Each steered leg of the rover hangs on a 6.34 mm upright shaft. The wheel's push from the ground has to reach the lower steering bearing without loading the motor's gearbox, and this part carries it there.

Datum is the top face of the leg's clamping hub. The bearing's inner ring begins 5.78 mm above it; that ring has a 6.35 mm bore and is 9.4 mm outside. The shield and outer ring round it stand still and must not be touched. A loose plastic gear, 4 mm thick with a 12.7 mm bore, lies on the hub. It has to be centred on the shaft and kept from lifting.

Hub, gear, shaft and inner ring turn with the leg, 45 degrees each way. The push is 25 N at rest and 69 N in a bad landing. Expect grit. Four a year.

One turned ring can do three jobs in the 5.78 mm between hub and bearing: carry the push, centre the gear and hold it down.

From the hub upward, the first 4.2 mm is 12.5 mm across and fills the gear's bore with 0.1 mm of play all round. Next comes a shoulder, 15 mm across and 0.8 mm thick, which keeps the gear from lifting. The last 0.78 mm is a nose of 8.4 mm. It is smaller than the 9.4 mm inner ring, so it can't rub on the shield, and it holds the shoulder clear of the parts that stand still.

The first step is 0.2 mm longer than the gear is thick. With a step of only 4 mm, a gear that comes out 4.1 mm thick would lift the ring 0.1 mm off the hub, and the push would then go through plastic. With 4.2 mm such a gear still has 0.1 mm of play in height, and one of 4 mm can rise by no more than 0.2 mm.

The bore is 6.4 mm, an easy slide on the shaft. The nose's face is 23 mm², so 69 N presses on it with 3 MPa. Aluminium 6061-T6 is ample for that and turns easily. The nose is finished in a second chucking, which also sets the length.

The model, in FreeCAD:

```python
"""Thrust spacer."""

import FreeCAD as App
import Part
from FreeCAD import Vector

GRID = 38.1
PITCH = GRID / 2                    # half the width of the channel above the bearing; BLOCK_TOP, BLOCK_BOTTOM and LEG_TOP are heights from its middle
HUB_T = 8
STEER_FLANGE = (17.53, 1.07)
STANDOFF_L = 25.4
STEER_BLOCK_T = 12.7
BLOCK_TOP = -PITCH - STANDOFF_L
BLOCK_BOTTOM = BLOCK_TOP - STEER_BLOCK_T
LEG_TOP = -72
RACE_D = 8.4
RACE_BORE = 6.4
STEER_GEAR = (0.8, 48, 4)           # module, teeth, width; it drives nothing
GEAR_LIFT = 0.2                     # the gear's play in height, so that a thick one can't lift the ring off the hub
THRUST_L = round(BLOCK_BOTTOM - STEER_FLANGE[1] - LEG_TOP - HUB_T, 2)


def turned_sketch(profile):
    """A half section from (r, z) points, to revolve about z."""
    points = [Vector(r, 0, z) for r, z in profile]
    return Part.Face(Part.makePolygon(points + points[:1]))


def thrust_spacer_profile():
    """It centres the gear, holds it down, and bears on the inner ring only."""
    gear = STEER_GEAR[2]
    step = gear + GEAR_LIFT
    return [(RACE_BORE / 2, 0), (6.25, 0), (6.25, step), (7.5, step), (7.5, gear + 1), (RACE_D / 2, gear + 1), (RACE_D / 2, THRUST_L), (RACE_BORE / 2, THRUST_L)]


profile = thrust_spacer_profile()

result = turned_sketch(profile).revolve(Vector(0, 0, 0), Vector(0, 0, 1), 360)
Part.show(result)
```
